In our toy balance one piece hangs the beam from its pivot and also shows which way it leans. Heights are from the beam's top face. The pivot axis is at 18 mm and runs through a bearing sleeve 8 mm in diameter and 27 mm long, which is to be glued into this piece. The beam is 24 mm wide and 9 mm thick, with two 4.1 mm holes, 14 mm each side of the middle, for dowels 20 mm long. The uprights stand 28 mm apart. The front one hides everything up to 38 mm, and the rear one has a 3 mm scale dot at 53 mm that the tip should stand on when the beam is level. A child can pull the tip forwards or backwards with 90 N, so it must be neither weak nor sharp.

Solid wood would have short grain either in the blade or across the foot, so I rout the piece from 9 mm plywood and paint it, with the foot and bore left bare for glue.

The lower part is a half-round hub with a 50 mm foot, which gives a long glue line on the beam and room for both dowels. Their holes are 12 mm deep, so 8 mm of each dowel enters the beam and stays short of its underside. The hole for the sleeve is 8.1 mm, with 0.1 mm for glue.

The blade tapers from 14 mm at the foot to 10 mm below the point, which ends at about 55 mm, over the dot and well clear of the front upright. Just above the hub it is about 12 mm wide, and 90 N at the tip gives 90 × 28 / (12 × 9² / 6) = 16 MPa there, which the plywood can take.

The tip is rounded to 1.5 mm so that it is blunt, and the outline has 1 mm edges.

CAD program (CadQuery, mm):

```python
"""Pointer, lying flat: Y is the height above the beam's top face, Z the thickness."""

import cadquery as cq

BOARD = 9  # thickness of base, uprights, pointer and beam
EDGE = 1  # radius of the edges that a hand meets
GLUE_GAP = 0.1
HANG = 18  # the beam's top hangs this far under the pivot, so that its weight returns it to level
HUB_R, TIP_H, TIP_R = 25, 56, 1.5
BLADE_ROOT_W, BLADE_W, BLADE_H, BLADE_BLEND = 14, 10, 49, 3
HUB_DOWEL_D = 4
HUB_DOWEL_X = 14
HUB_HOLE = 12
BUSH_D = 8


def mirrored(side, *peak):
    """The corners of a symmetric outline, from those of its right side."""
    return [*side, *peak, *[(-x, y) for x, y in reversed(side)]]


hub = (
    cq.Workplane("XY")
    .moveTo(HUB_R, 0)
    .threePointArc((0, HUB_R), (-HUB_R, 0))
    .close()
    .extrude(BOARD)
)
blade = (
    cq.Workplane("XY")
    .polyline(mirrored([(BLADE_ROOT_W / 2, 0), (BLADE_W / 2, BLADE_H)], (0, TIP_H)))
    .close()
    .extrude(BOARD)
)

pointer = hub.union(blade)
pointer = pointer.edges("|Z").edges("not (<Y or >Y)").fillet(BLADE_BLEND)
pointer = pointer.edges("|Z").edges(">Y").fillet(TIP_R)

# The outline of both faces, without the foot
pointer = pointer.faces("<Z or >Z").edges("not <Y").fillet(EDGE)

pointer = (
    pointer.faces(">Z")
    .workplane(origin=(0, HANG, BOARD))
    .hole(BUSH_D + GLUE_GAP)
)
pointer = (
    pointer.faces("<Y")
    .workplane(origin=(0, 0, BOARD / 2))
    .pushPoints([(-HUB_DOWEL_X, 0), (HUB_DOWEL_X, 0)])
    .hole(HUB_DOWEL_D + GLUE_GAP, HUB_HOLE)
)

result = pointer
```
